Design the rear half of a robot's head, which a fitter takes off to reach the eye lamps. It meets the face shell in an upright plane where the head is widest, 172 mm across, and reaches 111 mm back from there. Neck to crown it is 275 mm high. A 6 mm frame inside the head stands 3 mm proud of that plane, to locate the rim. Two 12 mm posts on the centreline, 30 and 189 mm above the neck's lower edge, take 2.9 mm tapping screws from behind. A scarf and a cap cover both places. The part carries only itself and the cap, indoors, and is painted to match the face. Quantity: 200 a year.

At 200 a year a smooth, light shell suits vacuum forming, which needs one simple mould. ABS forms well, takes paint and bonds to its neighbours' material if a repair calls for it.

The seam lies at the head's widest line. From there every section closes toward the back, so the shell leaves its mould without an undercut. The wall is 2.5 mm, enough for a domed part that carries only a cloth cap.

The open rim drops over the frame, which sets it sideways and in height. Screws then only have to hold it on, and two are enough. Their 3.4 mm holes leave 0.25 mm of play round a 2.9 mm screw, for the scatter of the formed wall. Both lie on the centreline under the scarf and the cap, so no screw shows. The rim stops 0.15 mm short of the seam plane.

The model, in CadQuery:

```python
"""Head back. Its rim lies on the head frame; two screws under cap and scarf hold it.

The origin is the robot's, on the floor: the neck's lower edge lies at z = 1285, the seam plane at y = 160, and the back of the head faces +y.
"""

import math
import cadquery as cq

SPOKES, TIP = 32, 25  # points round a section; an end smaller than TIP is a shut tip
BOND = 0.15  # the rim's gap to the seam plane
HEAD_PARTING = 160
HEAD = [(z, half, front, back, HEAD_PARTING, 2) for z, half, front, back in [
    (1270, 41, 119, 199),
    (1300, 41, 119, 199),
    (1322, 41, 118, 199),
    (1336, 43, 110, 201),
    (1349, 48, 98, 207),
    (1366, 58, 88, 220),
    (1390, 71, 81, 242),
    (1420, 81, 77, 262),
    (1455, 86, 76, 271),
    (1485, 83, 80, 267),
    (1512, 73, 92, 252),
    (1538, 52, 112, 225),
    (1554, 28, 133, 194),
    (1560, 4, 156, 165),
]]
HEAD_WALL = 2.5
NECK_END = 1285
HEAD_POSTS_Z = (1315, 1474)


def eased(rows, count):
    """Rows at even steps on smooth curves through the given ones."""
    steps = [math.dist(a[:4], b[:4]) for a, b in zip(rows, rows[1:])]
    rates = [[(v - u) / h for u, v in zip(a, b)] for a, b, h in zip(rows, rows[1:], steps)]
    slopes = [rates[0], *([(p * g + q * h) / (h + g) for p, q in zip(a, b)] for a, b, h, g in zip(rates, rates[1:], steps, steps[1:])), rates[-1]]
    out = []
    for i in range(count):
        s, k = i * sum(steps) / (count - 1), 0
        while k < len(steps) - 1 and s > steps[k]:
            s, k = s - steps[k], k + 1
        t, h = s / steps[k], steps[k]
        out.append([(1 + 2 * t) * (1 - t) ** 2 * a + t * (1 - t) ** 2 * h * p + t * t * (3 - 2 * t) * b + t * t * (t - 1) * h * q
                    for a, b, p, q in zip(rows[k], rows[k + 1], slopes[k], slopes[k + 1])])
    return out


def oval(n):
    """Points round a unit superellipse."""
    turns = [(math.cos(k * math.tau / SPOKES), math.sin(k * math.tau / SPOKES)) for k in range(SPOKES)]
    return [(c / (r := (abs(c) ** n + abs(s) ** n) ** (1 / n)), s / r) for c, s in turns]


def level_rings(rows, count):
    """Level sections, each starting at the front."""
    return [[cq.Vector(half * s, mid - c * (mid - front if c > 0 else back - mid), z) for c, s in oval(n)]
            for z, half, front, back, mid, n in eased(rows, count)]


def inset_rings(rings, inset):
    """The sections moved inward, square to the surface; the end sections stay level."""
    out, last = [], len(rings) - 1
    for k, ring in enumerate(rings):
        before, after = rings[max(k - 1, 0)], rings[min(k + 1, last)]
        normals = [(ring[(j + 1) % SPOKES] - ring[j - 1]).cross(after[j] - before[j]).normalized() for j in range(SPOKES)]
        points = [p - n * inset for p, n in zip(ring, normals)]
        if k == last and (ring[SPOKES // 2] - ring[0]).Length < TIP:
            end = ring[0].z - inset
            points = [p + (p - q) * ((end - p.z) / (p.z - q.z)) for p, q in zip(points, out[-1])]
        elif k in (0, last):
            end = sum(p.z for p in points) / SPOKES
            points = [cq.Vector(p.x, p.y, end) for p in points]
        out.append(points)
    return out


def lofted(rings, inset=0):
    return cq.Solid.makeLoft([
        cq.Wire.assembleEdges([cq.Edge.makeSpline(ring, periodic=True, parameters=list(range(SPOKES + 1)))])
        for ring in inset_rings(rings, inset)
    ])


HEAD_RINGS = level_rings(HEAD, 30)
CLEARANCE = {3: 3.4, 4: 4.5, 5: 5.5, 6: 6.6, 8: 9}

screw_holes = (
    cq.Workplane("XZ", origin=(0, HEAD_PARTING, 0))
    .pushPoints([(0, z) for z in HEAD_POSTS_Z])
    .circle(CLEARANCE[3] / 2)
    .extrude(-150)
)

result = (
    cq.Workplane("XY", origin=(0, HEAD_PARTING + BOND, NECK_END))
    .box(200, 200, 300, centered=(True, False, False))
    .intersect(cq.Workplane(obj=lofted(HEAD_RINGS)))
    .cut(cq.Workplane(obj=lofted(HEAD_RINGS, HEAD_WALL)))
    .cut(screw_holes)
)
```
